At each corner of a motion platform's floor plate the leads of two legs end in plugs, and the cabinet's cables latch on from the front. Design the holder.

Per leg there are three snap-in plugs, with shells of 16 × 12, 13 × 9 and 9 × 7 mm. Their barbs grip a wall of about 1.5 mm. Each reaches 14 mm forward and 8 mm back from the wall's back face. The two legs' sets should be easy to tell apart.

The floor plate has two M4 threads, 32 mm apart and 13 mm in front of the wall's back face. A floor anchor stands 48 mm to one side of the holder's middle, and its socket needs 15 mm all round. People push the plugs in by hand, standing over them. 150 a year, indoors.

The plugs ask for a thin upright wall, and the floor plate for a foot. One bent angle of DC01 sheet, 1.52 mm thick, is both. Laser-cut windows need no tooling at 150 a year.

The panel is 50 mm wide and 49 mm high, with a 20 mm foot. Its edge stays 23 mm from the anchor's axis, so the socket fits.

Each leg has its own column, 12 mm left or right of the middle. The largest plug is on top, where it is easiest to reach, and the smallest at the bottom. The windows are 0.2 mm larger than the shells. About 4 mm of sheet remains between them, and 7.8 mm between the columns at the top.

Two 4.5 mm holes in the foot take the M4 screws, which go in before the plugs. The free corners are rounded by 3 mm for the hands that reach in, and the panel is painted.

The part in FreeCAD (millimetres):

```python
"""Plug panel. A bent angle that holds the plugs of two legs."""

import math

import FreeCAD as App
import Part
from FreeCAD import Vector

# d, pitch
M3, M4, M5, M6 = (3, 0.5), (4, 0.7), (5, 0.8), (6, 1)
CLEARANCE = {M3: 3.4, M4: 4.5, M5: 5.5, M6: 6.6}
# w, h, z: the shell, and its row in the panel. Each job has a shell of its own, and the motor's is the largest
POWER_PLUG, SIGNAL_PLUG, SWITCH_PLUG = (16, 12, 39), (13, 9, 24), (9, 7, 12)
PLUG_SHELLS = (POWER_PLUG, SIGNAL_PLUG, SWITCH_PLUG)
PLUG_PLAY = 0.2
PANEL_W = 50
PANEL_H = 49
PANEL_FOOT = 20
PANEL_T = 1.52
PANEL_R = 3
PANEL_COLUMN, PANEL_SCREWS = 12, [(-16, 13), (16, 13)]


def panel_windows():
    """Middle and size of the windows for a corner's plugs, leg by leg: power, signal and switches."""
    return [(side * PANEL_COLUMN, z, w + PLUG_PLAY, h + PLUG_PLAY) for side in (-1, 1) for w, h, z in PLUG_SHELLS]


def section_point(y, z):
    return Vector(-PANEL_W / 2, y, z)


bend = 2 * PANEL_T
outer_mid = bend - 2 * PANEL_T * math.sqrt(0.5)
inner_mid = bend - PANEL_T * math.sqrt(0.5)
section = Part.Wire([
    Part.LineSegment(section_point(bend, 0), section_point(PANEL_FOOT, 0)).toShape(),
    Part.LineSegment(section_point(PANEL_FOOT, 0), section_point(PANEL_FOOT, PANEL_T)).toShape(),
    Part.LineSegment(section_point(PANEL_FOOT, PANEL_T), section_point(bend, PANEL_T)).toShape(),
    Part.Arc(section_point(bend, PANEL_T), section_point(inner_mid, inner_mid), section_point(PANEL_T, bend)).toShape(),
    Part.LineSegment(section_point(PANEL_T, bend), section_point(PANEL_T, PANEL_H)).toShape(),
    Part.LineSegment(section_point(PANEL_T, PANEL_H), section_point(0, PANEL_H)).toShape(),
    Part.LineSegment(section_point(0, PANEL_H), section_point(0, bend)).toShape(),
    Part.Arc(section_point(0, bend), section_point(outer_mid, outer_mid), section_point(bend, 0)).toShape(),
])
panel = Part.Face(section).extrude(Vector(PANEL_W, 0, 0))

corners = [
    e for e in panel.Edges
    if abs(e.CenterOfMass.x) > PANEL_W / 2 - 0.01
    and (e.CenterOfMass.z > PANEL_H - 0.01 or e.CenterOfMass.y > PANEL_FOOT - 0.01)
]
panel = panel.makeFillet(PANEL_R, corners)

cutters = [Part.makeBox(w, PANEL_T, h, Vector(x - w / 2, 0, z - h / 2)) for x, z, w, h in panel_windows()]
cutters += [Part.makeCylinder(CLEARANCE[M4] / 2, PANEL_T + 2, Vector(x, y, -1)) for x, y in PANEL_SCREWS]
panel = panel.cut(cutters)

result = panel
Part.show(result)
```
